- The blade that casts a sundial's shadow. It folds down to the west and stands upright in use.
- Datum: its turning axis, which runs north (y) and lies 4.5 mm above the hour plate.
- It turns in 3.5 mm bores through two posts, each 5.5 mm across, at y = 19 and -33.
- The shadow edge must start on the axis at y = -22.5 and rise northwards at 60°. At midsummer noon, with the sun 53.4° above the plate, the shadow must end at least 36.4 mm north of y = 0.
- The plate has a groove, 0.9 mm deep, whose west wall stands 1.5 mm west of the axis, from y = -14 to -6. Upright must be a firm stop against it.
- It must stay at any angle, without a clamp.
- Someone may push the tip with 5 N.
- 1,200 a year; non-magnetic.

A 3 mm blade puts its west face 1.5 mm from the axis, exactly at the groove's wall. A heel reaching 5 mm below the axis dips 0.5 mm into the groove and stops the blade square. A 5 N push on the tip, 43 mm up, puts about 45 N on that wall.

The shadow edge is 49.5 mm long. Its midsummer noon shadow ends at 37.4 mm, 1 mm more than asked.

The outline is laser-cut from half-hard C260 brass, with a pierced scroll. Journals of 3.44 mm are milled on the bar's ends to run in the 3.5 mm bores.

To hold any angle, a 0.4 mm saw slit, 12 mm long, frees a finger 0.8 mm thick under the north journal. Two lobes on its tip stand proud, so the bore bends it 0.16 mm. That takes about 5.7 N and 155 MPa, within the brass's spring range. The drag is some 5 N mm, against 1.5 of weight.

The part in CadQuery (millimetres):

```python
"""Gnomon. With stock: the blank, whose bar has square ends and whose heel is that much longer."""

from math import cos, radians, sin
import cadquery as cq

EDGE = 0.3  # chamfer on the journals' ends
PLATE_R = 47.5
POST_Y = (19, -33)
POST_D = 5.5
JOURNAL_D = 3.5
JOURNAL_L = 4
JOURNAL_PLAY = 0.06
FINGER_T, SLIT_W, SLIT_L, SAW_D = 0.8, 0.4, 12, 40  # a sawn slit frees a spring finger under the north journal
TIP_L, TIP_TAPER, LOBE_R = 1.5, 17, 0.5  # two lobes at the finger's tip are drawn free: the post's bore bends it in 0.16
BLADE_T = 3
BAR_W = 3.8
BAR_Y = (POST_Y[0] - POST_D / 2, POST_Y[1] + POST_D / 2)
BAR_END = BAR_Y[0] + JOURNAL_L
STYLE, STYLE_Y = 60, -22.5  # shadow edge: angle to the plate, start on the bar's axis
STYLE_L = 49.5
HEEL_X, HEEL_Y, GNOMON_TIP = 5, (-15, -7), (-41.5, 4)
SCROLL = [(-29.5, -0.5), (-28.5, 2), (-27, 4), (-24, 4.5), (-22.5, 2.5), (-19.5, -0.5), (-15, 1), (-8, 5), (0, 5)]
PIERCING = [(-19.5, -6), (-16.5, -4), (-13.5, -3), (-8, 1), (-3.5, -4), (-BAR_W / 2, -4), (-BAR_W / 2, -17)]


def band(x0, x1, y0, y1):
    return [(x0, y0), (x1, y0), (x1, y1), (x0, y1)]


def journal_tip():
    """The north journal's end: its round runs out into the finger's two lobes."""
    r = (JOURNAL_D - JOURNAL_PLAY) / 2
    a = radians(TIP_TAPER)
    x = (r - BLADE_T / 2 * sin(a)) / cos(a)
    return (
        cq.Workplane("XZ", origin=(0, BAR_END, 0))
        .moveTo(r * cos(a), -r * sin(a))
        .threePointArc((0, r), (-r * cos(a), -r * sin(a)))
        .lineTo(-x, -BLADE_T / 2)
        .lineTo(x, -BLADE_T / 2)
        .close()
        .extrude(TIP_L)
        .edges("|Y").edges("<Z").fillet(LOBE_R)
        .faces(">Y").edges().chamfer(EDGE)
    )


stock = 0

blade = (
    cq.Workplane("XY", origin=(0, 0, -BLADE_T / 2))
    .moveTo(0, STYLE_Y)
    .lineTo(-STYLE_L * sin(radians(STYLE)), STYLE_Y + STYLE_L * cos(radians(STYLE)))
    .lineTo(*GNOMON_TIP)
    .lineTo(*SCROLL[0])
)
for k in range(0, len(SCROLL) - 1, 2):
    blade = blade.threePointArc(SCROLL[k + 1], SCROLL[k + 2])
blade = (
    blade.close()
    .moveTo(*PIERCING[0])
    .threePointArc(PIERCING[1], PIERCING[2])
    .threePointArc(PIERCING[3], PIERCING[4])
    .lineTo(*PIERCING[5])
    .lineTo(*PIERCING[6])
    .close()
    .extrude(BLADE_T)
)

past = JOURNAL_L if stock else 0
gnomon = (
    blade
    .polyline(band(-BAR_W / 2, BAR_W / 2, BAR_Y[1] - past, BAR_Y[0] + past)).close().extrude(BLADE_T)
    .polyline(band(0, HEEL_X + stock, *HEEL_Y)).close().extrude(BLADE_T)
)

if not stock:
    journals = (
        cq.Workplane(cq.Plane(origin=(0, BAR_END, 0), xDir=(0, 0, 1), normal=(0, -1, 0)))
        .circle((JOURNAL_D - JOURNAL_PLAY) / 2)
        .extrude(BAR_END - BAR_Y[1] + JOURNAL_L)
        .faces("<Y or >Y").edges().chamfer(EDGE)
        .intersect(cq.Workplane("XY").box(2 * PLATE_R, 2 * PLATE_R, BLADE_T))
    )
    saw = (
        cq.Workplane("XY", origin=(0, BAR_END - SLIT_L + SAW_D / 2, FINGER_T - BLADE_T / 2))
        .circle(SAW_D / 2)
        .extrude(SLIT_W)
    )
    # the finger's tip, from the slit down
    below = (
        cq.Workplane("XY", origin=(0, BAR_END - TIP_L, FINGER_T - 1.5 * BLADE_T))
        .box(2 * BAR_W, 2 * TIP_L, BLADE_T, centered=(True, False, False))
    )
    gnomon = (
        gnomon.union(journals)
        .cut(saw)
        .cut(below)
        .union(journal_tip().intersect(below))
    )

result = gnomon
```
